This cushion shields one flank of a 650 g ducted drone that brushes walls at 1 m/s; the same piece should serve both flanks, 10,000 a year, outdoors. The datum is the point midway between that flank's two ducts, on the bottom plate's upper face, with x along the drone and y outboard: ducts stand at x ±48, 79.7 mm across at the foot and 80.3 mm at the top plate 25 mm up, both plates have rims of 47 mm radius about them, and 5 mm posts stand at (±91.3, 0) and (±26.4, 37.5). Inboard, keep a 36 mm wide bay about y -62 free, plus a 46 mm square board centred there up to 12 mm high; motor leads, 4.8 x 1.6 mm, run on the plate from each duct axis inboard and towards x 0, at 60° to x, and a key must reach camera screws at x -72.5, 12.5 mm up, from inside the empty duct.

The wall brings 0.5 x 0.65 x 1² = 0.33 J. I let the foam reach 51 mm from each duct axis, 4 mm beyond the plates. A patch that grows to 40 x 25 mm at an assumed 0.25 MPa would take about 0.67 J before the rims touch; the 0.8 mm hollow in the flank brings that down to about 0.55 J, still above the 0.33 J. This needs a test.

Closed-cell EVA keeps out water. Pressing it in a mould gives the shapes that a flat cut cannot: a flank hollowed by 0.8 mm, a skirt 1.25 mm down over the lower rim, and lead channels 2.5 mm high.

The bores are 0.4 mm under the ducts, and slots 4 mm wide at the foot grip the 5 mm posts, so no glue is needed. Between the ducts, where no wall reaches, the foam is cored out to a 6 mm web.

The inboard side is flat, and up to 12 mm high it is cut back 6 mm further to clear the board's corners. A 4.5 mm key way at both ends keeps the piece symmetrical, so it fits the other flank when turned half round.

The model, in CadQuery:

```python
"""Bumper."""

from math import asin, cos, degrees, radians, sin, sqrt, tan
import cadquery as cq

ROTOR_X, ROTOR_Y = 48, 62
INNER_STRUT = 240  # heading of the strut that carries the motor leads, at the rear right rotor
STRUT_STEP = 120
POST_D = 5
POST_L = 25
DUCT_POST_R = 43.3  # from each duct's axis to its posts
BOTTOM_T = 2.5
RING_R, WAIST_R = 47, 5
CAMERA_PIVOT_X, CAMERA_PIVOT_Z = -72.5, POST_L / 2  # the camera screws
BORE_D, DRAFT = 77.5, 0.6  # at the exit; 78 where the blades run
BORE_R = BORE_D / 2
DUCT_WALL = 1.1
FOAM_R, FOAM_HOLLOW, FOAM_WAIST_R = 51, 0.8, 3
FOAM_SKIRT = BOTTOM_T / 2  # it reaches down over the edge of the lower rings
SKIRT_PLAY, SKIRT_END_Y = 0.4, 23  # clear of the lower rims, and short of the plate's middle strip
FOAM_STRETCH = 0.2  # it sleeves the ducts, so that a knock crushes its whole wall of 11
FOAM_BORE_R = BORE_R + DUCT_WALL - FOAM_STRETCH
FOAM_GRIP, GRIP_MOUTH_R = 1, 1  # a slot grips each post, by 1 at its foot
WEB_W, WAIST_POCKET_W, WAIST_POCKET_R = 6, 34, 3  # between its ducts, where no knock comes, it is cored out to a web
BAY_W = 36  # between the two bumpers' flat inner sides
STACK_ROOM, STACK_ROOM_H, STACK_ROOM_R = 48, 12, 3  # for a speed controller of up to 46 x 46
KEY_WAY_D = 4.5  # with a front duct lifted out, an M2 camera screw and its key pass through the foam
CHANNEL_W, CHANNEL_H, CHANNEL_DRAFT = 6, 2.5, 10  # for the motor leads


def polar(radius, angle):
    return radius * cos(radians(angle)), radius * sin(radians(angle))


def turned(x, y, angle):
    c, s = polar(1, angle)
    return x * c - y * s, x * s + y * c


def figure_of_eight(ring_r, waist_r, z=0):
    """The outline round a front and a rear duct."""
    waist_y = sqrt((ring_r + waist_r) ** 2 - ROTOR_X**2)
    x, y = ROTOR_X * waist_r / (ring_r + waist_r), waist_y * ring_r / (ring_r + waist_r)
    return (
        cq.Workplane("XY", origin=(0, 0, z))
        .moveTo(x, -y)
        .threePointArc((ROTOR_X + ring_r, 0), (x, y))
        .threePointArc((0, waist_y - waist_r), (-x, y))
        .threePointArc((-ROTOR_X - ring_r, 0), (-x, -y))
        .threePointArc((0, waist_r - waist_y), (x, -y))
        .close()
    )


WAY_X, WAY_Y = polar(1, INNER_STRUT)
BUMPER_STATIONS = [
    cq.Plane(origin=(side * ROTOR_X, 0, 0), xDir=(side * WAY_X, WAY_Y, 0), normal=(0, 0, 1)) for side in (1, -1)
]


def bumper_skin():
    """The bumper's outer form, with its hollow flank and the room that it leaves for the bay; z = 0 is the upper face of the bottom plate."""
    outlines = [
        figure_of_eight(FOAM_R - hollow, FOAM_WAIST_R + hollow, z).val()
        for z, hollow in ((-FOAM_SKIRT, 0), ((POST_L - FOAM_SKIRT) / 2, FOAM_HOLLOW), (POST_L, 0))
    ]
    bay = cq.Workplane("XY", origin=(0, -ROTOR_Y, 0)).box(2 * (ROTOR_X + FOAM_R), BAY_W, 3 * POST_L)
    stack_room = (
        cq.Workplane("XY", origin=(0, -ROTOR_Y, STACK_ROOM_H))
        .rect(STACK_ROOM, STACK_ROOM)
        .extrude(-POST_L)
        .edges("|Z")
        .fillet(STACK_ROOM_R)
    )
    # A key way at each end, so that one bumper serves both sides
    key_ways = (
        cq.Workplane("XZ")
        .pushPoints([(CAMERA_PIVOT_X, CAMERA_PIVOT_Z), (-CAMERA_PIVOT_X, CAMERA_PIVOT_Z)])
        .circle(KEY_WAY_D / 2)
        .extrude(ROTOR_Y)
    )
    return cq.Workplane(obj=cq.Solid.makeLoft(outlines)).cut(bay).cut(stack_room).cut(key_ways)


def bore_outline(station, z):
    """A duct's bore with its two post slots, their mouths rounded."""
    grow = z * tan(radians(DRAFT))
    bore_r = FOAM_BORE_R + grow
    slot_r = (POST_D - FOAM_GRIP) / 2 + grow
    # The centre of a mouth's rounding, seen from the duct's axis, and the middle of its arc
    mouth_angle = degrees(asin((slot_r + GRIP_MOUTH_R) / (bore_r + GRIP_MOUTH_R)))
    mouth_x, mouth_y = polar(bore_r + GRIP_MOUTH_R, mouth_angle)
    dx, dy = polar(GRIP_MOUTH_R, 225 + mouth_angle / 2)
    mid_x, mid_y = mouth_x + dx, mouth_y + dy

    outline = cq.Workplane(station).workplane(offset=z).moveTo(bore_r, 0)
    for heading in (STRUT_STEP, 2 * STRUT_STEP):
        outline = (
            outline.threePointArc(polar(bore_r, heading - STRUT_STEP / 2), polar(bore_r, heading - mouth_angle))
            .threePointArc(turned(mid_x, -mid_y, heading), turned(mouth_x, -slot_r, heading))
            .lineTo(*turned(DUCT_POST_R, -slot_r, heading))
            .threePointArc(turned(DUCT_POST_R + slot_r, 0, heading), turned(DUCT_POST_R, slot_r, heading))
            .lineTo(*turned(mouth_x, slot_r, heading))
            .threePointArc(turned(mid_x, mid_y, heading), polar(bore_r, heading + mouth_angle))
        )
    return outline.threePointArc(polar(bore_r, -STRUT_STEP / 2), (bore_r, 0)).close().val()


def pocket_section(z):
    grow = z * tan(radians(DRAFT))
    return (
        cq.Sketch()
        .rect(ROTOR_X + 2 * grow, WAIST_POCKET_W + 2 * grow)
        .vertices()
        .fillet(WAIST_POCKET_R + grow)
        .reset()
        .moved(cq.Location((0, 0, z)))
    )


def bumper_bores():
    # The room for two ducts, with a slot for each post and a pocket on each side of the web
    bores = cq.Workplane("XY")
    for station in BUMPER_STATIONS:
        bores = bores.union(cq.Solid.makeLoft([bore_outline(station, z) for z in (0, POST_L)], True))
    for side in (1, -1):
        bores = bores.union(
            cq.Workplane("XY", origin=(side * (WEB_W + ROTOR_X) / 2, 0, 0))
            .placeSketch(pocket_section(0), pocket_section(POST_L))
            .loft(ruled=True)
        )
    return bores


def bumper_seat():
    # The rebate for the bottom plate, and the ways of the motor leads under the foam
    seat = figure_of_eight(RING_R + SKIRT_PLAY, WAIST_R - SKIRT_PLAY).extrude(-BOTTOM_T)
    for length, width in ((2 * (ROTOR_X + FOAM_R), 2 * SKIRT_END_Y), (2 * ROTOR_X, 2 * ROTOR_Y)):
        seat = seat.union(cq.Workplane("XY", origin=(0, -ROTOR_Y, 0)).rect(length, width).extrude(-BOTTOM_T))
    top_w = CHANNEL_W - 2 * CHANNEL_H * tan(radians(CHANNEL_DRAFT))
    for station in BUMPER_STATIONS:
        seat = seat.union(
            cq.Workplane(cq.Plane(origin=station.origin, xDir=station.yDir, normal=station.xDir))
            .polyline([(-CHANNEL_W / 2, 0), (CHANNEL_W / 2, 0), (top_w / 2, CHANNEL_H), (-top_w / 2, CHANNEL_H)])
            .close()
            .extrude(FOAM_R + 1)
        )
    return seat


result = bumper_skin().cut(bumper_seat()).cut(bumper_bores())
```
